- Holds a drive tray's handle shut until a button is pressed.
- Datum, mm: drive centreline x = 0, frame's front y = 0, z = 0 at the tray's mid-height.
- Slides along x in a zinc channel, closed in front by a plastic cover: x = -47.3 to -29.5, 4.2 high, y = 0 to 11.9. Its 1.5-degree draft leaves a height of 3.6 at the back. A stop at its right end, behind y = 6 and with the same draft, sets the rest position at x = -29.8.
- Handle's hook: reaches left to x = -28.3, holding face at y = 2.6, 45-degree lead-in. It arrives from the front and pulls forward with up to 53 N.
- Button: at rest its wedge face runs from (-43, -1.8) to (-41.27, 1.2); it travels 3 rearwards. Its fin, 1.2 thick at x = -40.5, enters to y = 4.2.
- Spring: 3.5 across, wire 0.35, along x at y = 8, from x = -47.1, 8 long at rest.
- No lubrication; 200,000 a year.

It slides dry on zinc and takes a sharp load on a small nose, so it is moulded in acetal, 3.4 thick in the 4.2 channel.

The nose reaches x = -27.1 and laps the hook by 1.2. Its holding face is square to the pull, so load can't push the catch aside. At 53 N the nose, 2.3 deep, bends at 53 x 2 / 3.0 = 35 MPa, about half of what acetal bears. Its front is cut at 45 degrees, so the closing hook pushes the catch away by itself.

The corner where the holding face meets the catch's end has a radius of 0.5, as a sharp corner at least doubles the stress there: 70 MPa or more, which is all that acetal bears. The radius brings the peak down to about 1.5 x 35 = 53 MPa and stays clear of the hook.

A 30-degree ramp lies against the button's wedge from the start. The full stroke moves the catch 1.73, which is 0.5 more than the lap. A notch beside the ramp leaves room for the fin throughout that travel.

The spring lies in an open pocket, 4 wide, on a 2.4 mm post that keeps it central. A cored hole behind the nose evens out the walls.

Acetal is not V-0. The piece weighs about 0.6 g and lies in a zinc channel.

The model, in OpenSCAD:

```openscad
// Catch. Slides across behind the button: one ramp for the button's wedge, one for the lever's hook.

$fn = 96;
eps = 0.01;

CORE_DRAFT = 1.5;
CORE_R = 1;
PLAY = 0.2;  // a running fit
GAP = 0.5;   // room between things that don't touch
HOOK_Y = 2.6;
BUTTON_X = -40.5;
STROKE = 3;
RAMP = 30;
THROW = STROKE * tan(RAMP);  // how far the button moves the catch
WEDGE_X = -43;
WEDGE_TIP = 1.2;
FIN = [1.2, 5.8];
CATCH_X = [-44.6, -29.6];
CATCH_T = 3.4;
CATCH_D = 11.8;
CATCH_NOSE = -27.1;
CATCH_BAR = 6;
CATCH_CORE = [5.4, 3.4];
NOSE_R = 0.5;  // at the nose's root, where the hook's pull stretches the corner
SPRING_X = -47.1;
SPRING_Y = 8;
SPRING_L = 8;
SPRING_D = 3.5;
SPRING_WIRE = 0.35;

// The catch's right end and the drafted stop that it rests on.
function catch_end(y) = [CATCH_X[1] - y * tan(CORE_DRAFT), y];

front = PLAY / 2;
notch = WEDGE_TIP + STROKE + PLAY;
seat = SPRING_X + SPRING_L;
ramp = [for (y = [front, notch]) [WEDGE_X + THROW + (y - WEDGE_TIP) * tan(RAMP), y]];
flank = BUTTON_X + FIN[0] / 2 + THROW + 2 * PLAY;
prong = 2 * SPRING_Y - CATCH_BAR;
nose_y = HOOK_Y - GAP;
hold = HOOK_Y - PLAY;  // the holding face has room to snap in behind the hook

// The fillet at the nose's root, from the holding face round to the drafted end.
nose_steps = 24;
nose_centre = catch_end(hold) + NOSE_R * [tan(45 - CORE_DRAFT / 2), 1];
nose_root = [
    for (i = [0 : nose_steps])
        let (a = 270 - i * (90 - CORE_DRAFT) / nose_steps)
            nose_centre + NOSE_R * [cos(a), sin(a)]
];

module core() {
    translate([(seat + CATCH_X[1]) / 2, SPRING_Y, 0])
        linear_extrude(2 * CATCH_T, center = true)
            offset(r = CORE_R)
                square([CATCH_CORE[0] - 2 * CORE_R, CATCH_CORE[1] - 2 * CORE_R], center = true);
}

module spring_pin() {
    translate([seat + eps, SPRING_Y, 0])
        rotate([0, -90, 0])
            cylinder(r = SPRING_D / 2 - SPRING_WIRE - PLAY, h = THROW + eps);
}

module catch() {
    difference() {
        linear_extrude(CATCH_T, center = true)
            polygon(concat(
                [[CATCH_X[0], front]],
                ramp,
                [[flank, notch], [flank, front],
                 [CATCH_NOSE - nose_y + front, front], [CATCH_NOSE, nose_y], [CATCH_NOSE, hold]],
                nose_root,
                [catch_end(CATCH_D), [CATCH_X[0], CATCH_D], [CATCH_X[0], prong],
                 [seat, prong], [seat, CATCH_BAR], [CATCH_X[0], CATCH_BAR]]
            ));
        core();
    }
    spring_pin();
}

catch();
```
